This part is the front body of a small servo motor: it holds the stator, carries the front bearing and bolts to the machine. Distances run back from the mounting face.
- Machine side: 30 h7 pilot, and M4 threads at two opposite corners on a 46 mm circle. Longer screws must not strike the body.
- Bearing 8 × 22 × 7, from 2.9 mm in front to 4.1 mm behind, changed from the front.
- Stator core 36.06 mm across, from 9.5 to 43.8 mm. It must stay tight against 0.95 N m when the body is 80 K above room temperature.
- Coil ends reach 4.2 mm ahead of the core, between radii 10.5 and 16.7 mm, and must not touch.
- An 11 mm plastic ring sits on the rear face at 44.5 mm. Behind it, at 55.5 mm, a rear housing joins with two M3 screws at the other corners of the 46 mm circle, each inside a 5 mm steel dowel that enters 3.5 mm and bottoms there.
- An M2.5 earth screw goes into the rear face.
- Room: 45 mm square. 4,000 a year.

One piece should hold flange, bearing and core true to each other, and 4,000 a year pays for a die. I cast it in A380 with 0.6° of draft, then turn the fits.

The bore for the core is 36.00 mm, so the body is heated and shrunk on with 0.06 mm of interference. About 0.03 mm remains at 80 K, since aluminium outgrows steel. Away from the earth screw's hole, the wall beside the core is 1.7 mm at its thinnest.

The bearing sits partly inside the pilot, against a 1 mm lip, with a circlip groove 1.5 mm from the pilot's face. It therefore comes out forwards. A trough 2.5 mm deep in the front wall gives the coil ends room.

The M4 threads run right through the 8.5 mm flange into grooves along those two corners, where a long screw runs free. The other two corners stay full, for dowels and M3 threads; from the front they are cored 4.4 mm wide, to avoid thick lumps of metal.

The part in FreeCAD (millimetres):

```python
"""Frame."""

import math
import FreeCAD as App
import Part
from FreeCAD import Vector

FRAME_L = 44.5
DRAFT = 0.6
SQUARE = 40.4
CORNER_R = 1.5
GROOVE_FLOOR, GROOVE_R, GROOVE_FLANK = 19.7, 3.4, 36  # corner grooves, at the body's rear end
MOUNT_ANGLES, TIE_ANGLES, CORNER_PCD = (135, 315), (45, 225), 46
FLANGE_T = 8.5
CORNER_CORE_D, CORNER_CORE_DRAFT = 4.4, 2  # coring of the flange's two full corners
PILOT_D, PILOT_H = 30, 5.5  # pilot 30 h7 and two M4 on a 46 circle: the usual 40 mm servo flange
LEAD_IN = 0.3
DOWEL_D = 5
DOWEL_SEAT = 3.5
PITCH = {2: 0.4, 2.5: 0.45, 3: 0.5, 4: 0.7, 5: 0.8}
DRILL_POINT = 140
TIE_THREAD = 12.5
TIE_DRILLED = 14.5
EARTH_AT = (-16.4, -11.3)
EARTH_THREAD = 6
EARTH_DRILLED = 7.5
FRONT_BEARING = (8, 22, 7)
BORE_GROOVE_D = 23
BORE_GROOVE_W = 1.1
BORE_GROOVE_EDGE = 1.5
FRONT_BEARING_X = BORE_GROOVE_EDGE + BORE_GROOVE_W - PILOT_H  # it goes in from the front, against a lip
LIP_X, LIP_T, LIP_BORE = FRONT_BEARING_X + FRONT_BEARING[2], 1, 20
FRONT_WALL = LIP_X + LIP_T
STACK_X = 9.5
STATOR_D = 36
CHAMBER_D, TROUGH_R, TROUGH_DEPTH, TROUGH_FLANK = 34.6, (12.6, 16.6), 2.5, 0.5  # the trough keeps the frame clear of the coils' ends
Z_AXIS = Vector(0, 0, 1)


def lean(length):
    """What the draft takes off one side over this length."""
    return length * math.tan(math.radians(DRAFT))


def around(diameter, angles, z=0):
    """Places on a pitch circle."""
    return [Vector(diameter / 2 * math.cos(math.radians(angle)), diameter / 2 * math.sin(math.radians(angle)), z) for angle in angles]


def round_piece(points):
    """A round piece, from the (radius, z) points of its half section."""
    corners = [Vector(radius, 0, z) for radius, z in points]
    section = Part.Face(Part.makePolygon(corners + corners[:1]))
    return section.revolve(Vector(0, 0, 0), Z_AXIS, 360)


def tapped_hole(size, thread, drilled):
    """A blind tapped hole that goes down from z = 0."""
    core = (size - PITCH[size]) / 2
    point = core / math.tan(math.radians(DRILL_POINT / 2))
    return round_piece([(0, 0), (size / 2, 0), (size / 2, -thread), (core, -thread), (core, -drilled), (0, -drilled - point)])


def groove_outline(z, inset=0):
    """The outline of a corner groove on the x axis, drawn in by inset."""
    flank, depth = math.radians(GROOVE_FLANK), 14
    apex = GROOVE_FLOOR - GROOVE_R * (1 / math.cos(flank) - 1)
    center, radius = GROOVE_FLOOR + GROOVE_R, GROOVE_R - inset
    side = depth / 2 / math.tan(flank) - inset / math.sin(flank)
    start = Vector(center - radius * math.cos(flank), radius * math.sin(flank), z)
    middle = Vector(center - radius, 0, z)
    end = Vector(start.x, -start.y, z)
    low = Vector(apex + depth / 2, -side, z)
    outer = Vector(apex + depth - inset / math.cos(flank), 0, z)
    high = Vector(apex + depth / 2, side, z)
    return Part.Wire([
        Part.Arc(start, middle, end).toShape(),
        Part.LineSegment(end, low).toShape(),
        Part.LineSegment(low, outer).toShape(),
        Part.LineSegment(outer, high).toShape(),
        Part.LineSegment(high, start).toShape()])


def corner_grooves(angles):
    """The grooves that clear the screws at the body's corners."""
    top = FRAME_L + 1
    groove = Part.makeLoft([groove_outline(FLANGE_T, lean(top - FLANGE_T)), groove_outline(top)], True, True)
    return [groove.rotated(Vector(0, 0, 0), Z_AXIS, angle) for angle in angles]


def rounded_square(side, radius, z):
    """The outline of a square with rounded corners."""
    half, center = side / 2, side / 2 - radius
    middle = center + radius * math.sqrt(0.5)
    edges = []
    for angle in (0, 90, 180, 270):
        turn = App.Rotation(Z_AXIS, angle)
        a, b, c, d = [turn.multVec(Vector(x, y, z)) for x, y in ((half, -center), (half, center), (middle, middle), (center, half))]
        edges += [Part.LineSegment(a, b).toShape(), Part.Arc(b, c, d).toShape()]
    return Part.Wire(edges)


def frame_skin():
    """The frame's square outside."""
    taken = lean(FRAME_L)
    skin = Part.makeLoft([rounded_square(SQUARE, CORNER_R, 0), rounded_square(SQUARE - 2 * taken, CORNER_R - taken, FRAME_L)], True, True)
    core_end = CORNER_CORE_D / 2 - FLANGE_T * math.tan(math.radians(CORNER_CORE_DRAFT))
    cores = [Part.makeCone(CORNER_CORE_D / 2, core_end, FLANGE_T, place) for place in around(CORNER_PCD, TIE_ANGLES)]
    return skin.cut(corner_grooves(MOUNT_ANGLES) + cores)


FRAME_BORE = [  # from the rear face to the lip
    (STATOR_D / 2 + 0.2, FRAME_L), (STATOR_D / 2, FRAME_L - 0.6), (STATOR_D / 2, STACK_X),
    (CHAMBER_D / 2, STACK_X), (CHAMBER_D / 2, FRONT_WALL), (LIP_BORE / 2, FRONT_WALL)]
BEARING_SEAT = [  # from the pilot's face to the lip
    (FRONT_BEARING[1] / 2 + LEAD_IN, -PILOT_H), (FRONT_BEARING[1] / 2, LEAD_IN - PILOT_H), (FRONT_BEARING[1] / 2, LIP_X), (LIP_BORE / 2, LIP_X)]
PILOT = [(PILOT_D / 2 - 0.51, -PILOT_H), (PILOT_D / 2 - 0.01, 0.5 - PILOT_H), (PILOT_D / 2 - 0.01, 0)]


def front_trough():
    """The cast trough in the frame's front wall."""
    (inner, outer), floor = TROUGH_R, FRONT_WALL - TROUGH_DEPTH
    trough = round_piece([(inner, FRONT_WALL), (inner + TROUGH_FLANK, floor), (outer - TROUGH_FLANK, floor), (outer, FRONT_WALL)])
    return trough.makeFillet(1, [e for e in trough.Edges if e.BoundBox.ZMax < floor + 0.01])


frame = frame_skin()
frame = frame.fuse(round_piece([(0, -PILOT_H), *PILOT, (0, 0)])).removeSplitter()
frame = frame.cut(round_piece([(0, FRAME_L), *FRAME_BORE, *BEARING_SEAT[::-1], (0, -PILOT_H)]))
frame = frame.cut(front_trough())
frame = frame.cut(Part.makeCylinder(BORE_GROOVE_D / 2, BORE_GROOVE_W, Vector(0, 0, FRONT_BEARING_X - BORE_GROOVE_W)))
for place in around(CORNER_PCD, MOUNT_ANGLES):
    frame = frame.cut(Part.makeCylinder(2, FLANGE_T, place))  # M4
for place in around(CORNER_PCD, TIE_ANGLES, FRAME_L):
    frame = frame.cut(Part.makeCylinder(DOWEL_D / 2, DOWEL_SEAT, place - Vector(0, 0, DOWEL_SEAT)))
    frame = frame.cut(tapped_hole(3, TIE_THREAD, TIE_DRILLED).translated(place))
frame = frame.cut(tapped_hole(2.5, EARTH_THREAD, EARTH_DRILLED).translated(Vector(*EARTH_AT, FRAME_L)))

result = frame.removeSplitter()
Part.show(result)
```
